- Carries the front wheel of a child's tricycle and turns with the handlebar.
- Datum: the wheel's axis at its mid-plane. Heights run up the legs, which lean 18° back from upright.
- Wheel: 240 mm in diameter and 43 mm wide over the tyre. Keep 12 mm clear of it for fingers.
- Wheel bearings: one each side, centred 51 mm out. Each has a plug 18.8 mm in diameter that points up, from a 22 mm wide shoulder at 17 mm to 47 mm. A 4.2 mm screw enters each plug from behind at 36 mm.
- Crank arms sweep past 78 mm out.
- Steering stem: 25.4 mm tube, welded on top at mid-plane. Its axis crosses the part's centre line 144 mm up and leans 8° forward of the legs.
- Load: 490 N down on one bearing while the other lifts with 240 N.
- Wet, outdoor use.
- 20,000 per year.

A single tube bent to an inverted U gives both legs and the crown without a joint. The plugs and their shoulders settle the size: 22 mm outside with a 1.5 mm wall leaves a 19 mm bore for the 18.8 mm plug.

The legs stand 51 mm each side of the middle, 18.5 mm clear of the tyre, and the crown's underside passes 13 mm above the tread. Both bends have a 34 mm radius, about one and a half diameters. They leave 34 mm of straight crown, enough for the 25.4 mm stem to be welded on straight tube.

With 490 N on one leg, the crown beside the stem sees 490 x 38 = 19 Nm, or 40 MPa on 464 mm³. As the legs lean 18°, the load also twists the crown with 490 x sin 18° x 144 = 21.8 Nm, or 23.5 MPa in shear on 928 mm³. Together that is √(40² + 3 x 23.5²) = 57 MPa, a quarter of the yield strength of mild steel S235, which is enough. The tube is bent on a CNC machine and powder coated after welding, with its open ends masked for the plugs. A 4.5 mm hole in the back of each leg passes the bearing's screw.

CAD program (CadQuery, mm):

```python
"""Fork."""

import cadquery as cq

TUBE_D, TUBE_WALL = 22, 1.5
FORK_HALF, FORK_H, FORK_BEND, FORK_TIP = 51, 144, 34, 17
SCREW_AT = 36
SCREW_CLEAR = 4.5

# Tube along a centre line with one bend radius
path = (
    cq.Workplane("XZ")
    .moveTo(-FORK_HALF, FORK_TIP)
    .lineTo(-FORK_HALF, FORK_H - FORK_BEND)
    .tangentArcPoint((-FORK_HALF + FORK_BEND, FORK_H), relative=False)
    .lineTo(FORK_HALF - FORK_BEND, FORK_H)
    .tangentArcPoint((FORK_HALF, FORK_H - FORK_BEND), relative=False)
    .lineTo(FORK_HALF, FORK_TIP)
)
tube = (
    cq.Workplane("XY", origin=(-FORK_HALF, 0, FORK_TIP))
    .circle(TUBE_D / 2)
    .circle(TUBE_D / 2 - TUBE_WALL)
    .sweep(path)
)

# screw holes in the back of the legs
screw_holes = (
    cq.Workplane("XZ")
    .pushPoints([(FORK_HALF, SCREW_AT), (-FORK_HALF, SCREW_AT)])
    .circle(SCREW_CLEAR / 2)
    .extrude(-TUBE_D)
)

result = tube.cut(screw_holes)
```
